A robot vacuum cleaner carries its roller in a housing that floats on the floor. Datum: the roller's axis, midway between the end plates, z up.

- Roller: 38 across its bristles, 149 long, 1,250 rpm.
- End plates at x ±80, each with two 2.4 holes 24.3 from the axis, at 70° and 170° from rearward horizontal.
- Suction: a bellows, 55.4 × 17.4 outside, presses on from 45° above and behind, 22.5 from the axis.
- The housing swings about an axis 60 behind and 0.1 up, from 1.5° down to 5.5° up, and must stop itself at both ends. Above is a flat roof at z 35, but between x ±46 the dust bin's well hangs down to z 29, and from 12.7 behind the axis it slopes down at 45°. Below is a cover at z −2, from 27.5 behind the axis, free between x ±55.5 and ±77.
- A guard's four arms at x ±66 hook over edges 23.7 from the axis, at z 1.6 behind and 9.7 ahead. The housing stands on the guard's upper face: behind, a flat at z −12.4; ahead, a ramp that rises forward at 37° from z −12.4, 13.9 ahead of the axis.
- The machine's 25 N may rest on it.
- 100,000 a year.

I make this an arch of 20.5 inner radius, which clears the bristles by 1.5, with a 2 mm wall. It is 160 long and keeps both end plates, and so the roller's bearings, in line. Glass-filled nylon gives that stiffness.

Behind, the arch turns into a flat at 45°. The flat is 18.6 across, just enough for the bellows' 17.4. A slot 48 wide opens through it into the bellows.

The stops are moulded on. Two ribs on top reach z 29.3 and meet the roof at 5.5°, with the arch still 0.7 below the bin's well. If the machine rests on them, 25 N on two 2 × 2 tips is 3 MPa on average, though their front edges touch first. Two lugs behind, at x 56 to 58, meet the cover at 1.5°.

Short ribs at x ±66 give the guard's arms their edges. Each end has two bosses with 1.8 pilot holes for thread-forming screws. The mould parts under the guard's ribs, and a slide at each end forms the screw holes.

The part in build123d (millimetres):

```python
"""Trough. The origin is on the floor under the robot's middle: the roller's axis runs along x at y -25 and z 18, and -y is ahead."""

import math
from build123d import *

WALL = 2.0
DRAFT = 0.6
PIN_DRAFT = 0.5
SMALL_PILOT = 1.8
SMALL_BOSS_R = 2.5
BODY_R = 165
Z_FLOOR = 16
Z_ROOF = 55
ROLLER_Y = -25
Z_ROLLER = 18
TROUGH_R, TROUGH_HALF, Z_GUARD = 20.5, 80, (3.8, 5.6)
RAMP_Y = (-53.6, -39.5)
RAMP_ANGLE = 37
DECK_ARM = 60
DECK_FLOAT = 5.5
DECK_DROP = 1.5
TRUNNION_D = 4
TROUGH_SCREW_R, TROUGH_SCREW_ANGLES = 24.3, (70, 170)
THROAT = (48, 11)
STOP_X = (56, 58)
CLIP_X = (-66, 66)
CLIP_L = 14
LEDGE_OUT = TROUGH_R + WALL + 1.3
Z_LEDGE = 16


def toward(r, angle):
    return r * math.cos(math.radians(angle)), r * math.sin(math.radians(angle))


DECK_PIVOT = (ROLLER_Y + DECK_ARM, Z_FLOOR + TRUNNION_D / 2 + 0.1)  # the housing's swing axis: low, so that the guard's ramp lifts it over an edge and drag presses it down only a little
TROUGH_SCREWS = [toward(TROUGH_SCREW_R, a) for a in TROUGH_SCREW_ANGLES]
SIDES = (1, -1)  # the robot's left and right
ON_ROLLER = Plane.YZ.shift_origin((0, ROLLER_Y, Z_ROLLER))


def rect(x0, x1, y0, y1, r=0):
    with BuildSketch() as sketch:
        with Locations(((x0 + x1) / 2, (y0 + y1) / 2)):
            Rectangle(abs(x1 - x0), abs(y1 - y0))
        if r:
            fillet(sketch.vertices(), r)
    return sketch.sketch


def disc(r, x=0, y=0):
    with BuildSketch() as sketch:
        with Locations((x, y)):
            Circle(r)
    return sketch.sketch


def outline(points):
    with BuildSketch() as sketch:
        with BuildLine():
            Polyline(*points, close=True)
        make_face()
    return sketch.sketch


def hull(*circles):
    """The taut line round circles (x, y, r), which are given anticlockwise."""
    normals = []
    for (x0, y0, r0), (x1, y1, r1) in zip(circles, circles[1:] + circles[:1]):
        normals.append(math.degrees(math.atan2(y1 - y0, x1 - x0) - math.acos((r0 - r1) / math.hypot(x1 - x0, y1 - y0))))
    with BuildSketch() as sketch:
        with BuildLine():
            arcs = [CenterArc(c[:2], c[2], a, (b - a) % 360) for c, a, b in zip(circles, normals[-1:] + normals, normals)]
            for a, b in zip(arcs, arcs[1:] + arcs[:1]):
                Line(a @ 1, b @ 0)
        make_face()
    return sketch.sketch


def prism(sketch, z0, z1, lean=DRAFT, on=Plane.XY):
    """The sketch at z0, extruded to z1. Its sides lean in on the way by the draft, or out if that is negative."""
    with BuildPart() as feature:
        extrude(Pos(Z=z0) * sketch, amount=abs(z1 - z0), dir=(0, 0, math.copysign(1, z1 - z0)))
    solids = feature.solids()
    if lean:
        neutral = Plane((0, 0, z0), z_dir=(0, 0, z1 - z0))
        solids = [s.draft([f for f in s.faces() if abs(f.normal_at().Z) < 0.5], neutral, lean) for s in solids]
    return on.location * Part(solids)


def pad(sketch, z0, z1, lean=DRAFT, on=Plane.XY):
    add(prism(sketch, z0, z1, lean, on))


def pocket(sketch, z0, z1, lean=DRAFT, on=Plane.XY):
    add(prism(sketch, z0, z1, lean, on), mode=Mode.SUBTRACT)


def holes(points, d, z0, z1, lean=0, on=Plane.XY):
    add([prism(disc(d / 2, *p), z0, z1, lean, on) for p in points], mode=Mode.SUBTRACT)


def pilots(points, d, mouth, end, on=Plane.XY):
    """Cored holes for thread-forming screws."""
    holes(points, d, mouth, end, PIN_DRAFT, on)


def fin(profile, x0, x1, root, tip):
    """A profile in y and z that reaches from x0 to x1 at the height of its root; its two sides have draft."""
    add(prism(profile, min(x0, x1) - 1, max(x0, x1) + 1, 0, Plane.YZ) & prism(rect(x0, x1, -BODY_R, BODY_R), root, tip))


def throat_plan(distance, half_width, half_height):
    y = ROLLER_Y + distance / math.sqrt(2)
    return rect(-half_width, half_width, y - half_height, y + half_height, 1)


def ramp_top(y):
    """The height of the upper face of the guard's ramp."""
    angle = math.radians(RAMP_ANGLE)
    return Z_GUARD[0] + (RAMP_Y[1] - y) * math.tan(angle) + (Z_GUARD[1] - Z_GUARD[0]) / math.cos(angle)


RAMP_KNEE = RAMP_Y[1] + (ramp_top(RAMP_Y[1]) - Z_GUARD[1]) / math.tan(math.radians(RAMP_ANGLE))
FOOT, LEDGE = Z_GUARD[1] - Z_ROLLER, Z_LEDGE - Z_ROLLER
CLIP_ROOT = {1: Z_GUARD[1], -1: ramp_top(ROLLER_Y - LEDGE_OUT - 0.8)}  # behind and ahead of the roller


def trough_section(grow):
    """An arch with a flat at 45 degrees behind, for the throat. Its outside is widest at the ledge, and its front stands on the guard's ramp."""
    r = TROUGH_R + grow
    flat = r * math.tan(math.radians(22.5))
    skirt = [(-r - 0.3, FOOT), (r + 0.3, FOOT)]
    if grow:
        skirt = [(-r - 0.25, LEDGE), (-r - 0.2, ramp_top(ROLLER_Y - r - 0.2) - Z_ROLLER), (RAMP_KNEE - ROLLER_Y, FOOT), (r + 0.15, FOOT), (r + 0.25, LEDGE)]
    with BuildSketch() as sketch:
        with BuildLine():
            arch = CenterArc((0, 0), r, 90, 89)
            Polyline(arch @ 1, *skirt, (r, flat), (flat, r), (0, r))
        make_face()
    return sketch.sketch


outer = TROUGH_R + WALL
drop = math.radians(DECK_FLOAT)
top = DECK_PIVOT[1] + (Z_ROOF - WALL - DECK_PIVOT[1] - (DECK_PIVOT[0] - ROLLER_Y + 1) * math.sin(drop)) / math.cos(drop)
root, toe = [(y, Z_FLOOR + (DECK_PIVOT[0] - y) * math.tan(math.radians(DECK_DROP))) for y in (ROLLER_Y + outer - 1, 10)]
with BuildPart() as part:
    pad(trough_section(WALL), -TROUGH_HALF, TROUGH_HALF, 0, ON_ROLLER)
    for s in SIDES:
        for (y, z), foot in zip(TROUGH_SCREWS, (18.7, LEDGE)):
            boss = prism(hull((y, z, SMALL_BOSS_R), (y, foot, 2.7)), s * (TROUGH_HALF - 9), s * TROUGH_HALF, 0, ON_ROLLER)
            add(boss & prism(rect(s * (TROUGH_HALF - 7.4), s * 90, -60, 10), Z_LEDGE, Z_ROOF))
        pilots(TROUGH_SCREWS, SMALL_PILOT, s * TROUGH_HALF, s * (TROUGH_HALF - 5.8), ON_ROLLER)
        # stops: a rib that meets the bay's roof, and a lug that meets the bottom cover
        pad(rect(s * STOP_X[0], s * STOP_X[1], ROLLER_Y - 1, ROLLER_Y + 1), top, Z_ROLLER + TROUGH_R, -1)
        fin(outline([root, toe, (toe[0], toe[1] + 2), (root[0], root[1] + 11)]), s * STOP_X[0], s * STOP_X[1], Z_FLOOR, Z_ROOF)
        # ribs, over which the guard's arms snap
        with Locations([(x, ROLLER_Y) for x in CLIP_X]):
            pad(rect(-1.5, 1.5, s * (TROUGH_R - 3), s * (LEDGE_OUT - 0.1)), Z_LEDGE, CLIP_ROOT[s] + CLIP_L, PIN_DRAFT)
    pocket(trough_section(0), -TROUGH_HALF, TROUGH_HALF, 0, ON_ROLLER)
    pocket(throat_plan(TROUGH_R + WALL / 2, THROAT[0] / 2, 4.3), Z_ROLLER, Z_ROOF, 0)

result = part.part
```
